- Lower half of a trumpet bell's tail, bow and stem, split lengthwise in the plane of both axes.
- Datum: the line where bow meets straights. Tail and stem run forward, 50.6 mm apart, joined by a half-circle.
- Tail: fits an 11.6 mm bore, and must end within 12 mm of the datum.
- Outside radius: 5.75 mm on the tail, growing to 6.3 through the bow. Stem, at distance: 6.5 at 56, 7.1 at 94, 7.7 at 120, 8.8 at 146, 10.4 at 171, 11.8 at 187, 13.4 at 201, 15 at 210.5, 17.3 at 219.5 (mouth).
- Upper half: its edges stand up as lips, 0.5 mm thick, flush with the outline. This half fits between them, smooth inside and out.
- Flare: its neck enters the mouth as a cone of 30 degrees a side.
- Knock: 5.1 N m at 143 mm. Airtight.
- 200 a year.

A bow that tapers and a stem that widens can't be drawn as stock tube, so the half is pressed from 0.5 mm brass C260, soft enough for the shape. It covers less than half the circle, so it comes off the tool without an undercut.

Its edges are trimmed upright, along the press's pull, 0.55 mm inside the outline. That leaves 0.05 mm to the upper half's lips for silver braze. An upright cut through a curved wall is long: the lap is 1.6 mm on the tail and 2.8 mm at the mouth, over three walls everywhere. A butt joint would have had 0.5 mm.

The mouth is countersunk at 30 degrees a side, with the same gap, to take the flare's neck. The tail is 11.8 mm long.

With both seams sound the stem is a closed tube, and the knock gives about 5,100 / 111 = 46 MPa, under half the yield of annealed brass. The half alone wouldn't bear it.

The model, in FreeCAD:

```python
"""Lower stem half, drawn upside down: z = 0 is the plane of both axes, +z points to the underside, and forward is -x."""

import FreeCAD as App
import Part
from FreeCAD import Vector
from math import cos, hypot, radians, sin

TUBE = 11.5
SHEET = 0.5
PITCH, WAY = 30, 8.5
VALVES = [(PITCH, 0, -1), (0, 0, -1), (-PITCH, 0, 1), (-61.5, -2 * WAY, 1)]
X1 = VALVES[0][0]
KNUCKLE_END = 14.5
BELL_Y = -46
BELL_Z = 34
BELL_TAIL = 56.5
STEM_ROWS = [(6.3, 0), (6.5, 56), (7.1, 94), (7.7, 120), (8.8, 146), (10.4, 171), (11.8, 187), (13.4, 201), (15, 210.5), (17.3, 219.5)]  # radius, length
SEAM_SLOPE = 19
SEAM_GAP, NECK_SLOPE, NECK_LAP = 0.05, 30, 2  # the brazed scarfs: their gap, and the cone on the flare's neck
BELL_BOW_R = hypot(BELL_Y + WAY, BELL_Z) / 2
BOW_TAIL = BELL_TAIL - X1 - KNUCKLE_END - 0.2


def radial(radius, angle):
    return Vector(radius * cos(radians(angle)), radius * sin(radians(angle)), 0)


def spline(points, first, last):
    """An edge through the points, with the tangents of its two ends."""
    curve = Part.BSplineCurve()
    curve.interpolate(Points=points, InitialTangent=first, FinalTangent=last)
    return curve.toShape()


def stem_line():
    """The outside of the bell as (radius, length), from the bow to the flare."""
    return spline([Vector(*row) for row in STEM_ROWS], Vector(0, 1, 0), radial(1, 90 - SEAM_SLOPE))


def under(line, depth):
    """Points at that depth under the bell's outside."""
    points = []
    for k in range(61):
        u = line.getParameterByLength(line.Length * (k / 60))
        along = line.tangentAt(u)
        points.append(line.valueAt(u) + Vector(-along.y, along.x, 0) * depth)
    return points


def turned(wire):
    """The solid that a (radius, length) outline makes around the stem's axis."""
    solid = Part.Face(wire).revolve(Vector(0, 0, 0), Vector(0, 1, 0), 360)
    return solid.rotated(Vector(0, 0, 0), Vector(0, 0, 1), 90).translated(Vector(0, BELL_BOW_R, 0))


def stem_body(depth=0, past=0):
    """Tail, tapering bow and stem as a solid, depth under their outside and running past both ends. The bow's centre is the origin."""
    line, first, last = stem_line(), TUBE / 2 - depth, STEM_ROWS[0][0] - depth
    points = under(line, depth)
    start_way, end_way = line.tangentAt(line.FirstParameter), line.tangentAt(line.LastParameter)
    end = points[-1] + end_way * (past + 0.5)  # the mouth's countersink takes the extra 0.5
    rest = Part.makePolygon([points[-1], end, Vector(0, end.y, 0), Vector(0, 0, 0), points[0]])
    stem = turned(Part.Wire([spline(points, start_way, end_way)] + rest.Edges))
    rings = []
    for k in range(13):
        ring = Part.Wire(Part.makeCircle(first + (last - first) * k / 12))
        ring.Placement = App.Placement(
            radial(BELL_BOW_R, 15 * k - 90),
            App.Rotation(radial(1, 15 * k - 90), Vector(0, 0, -1), radial(1, 15 * k), "ZXY"),
        )
        rings.append(ring)
    bow = Part.makeLoft(rings, True, False, False, 8)
    tail = Part.Face(rings[0]).extrude(Vector(-(BOW_TAIL + past), 0, 0))
    return stem.fuse(bow).fuse(tail)


def stem_plan(depth):
    """The outline of tail, bow and stem in their own plane, depth under their outside."""
    return stem_body(depth, 2).common(Part.makePlane(600, 600, Vector(-300, -300, 0))).Faces[0]


def mouth_cone():
    """The countersink that takes the flare's neck, as (radius, length) of both its ends."""
    mouth = Vector(*STEM_ROWS[-1]) + radial(SEAM_GAP, -NECK_SLOPE)
    return [mouth + radial(reach, 90 - NECK_SLOPE) for reach in (-2 * NECK_LAP, 1)]


inner, outer = mouth_cone()
plan = stem_plan(SHEET + SEAM_GAP).extrude(Vector(0, 0, BELL_BOW_R))
countersink = turned(
    Part.makePolygon([Vector(0, inner.y, 0), inner, outer, Vector(0, outer.y, 0), Vector(0, inner.y, 0)])
)

result = stem_body().cut(stem_body(SHEET, 2)).common(plan).cut(countersink)
Part.show(result)
```
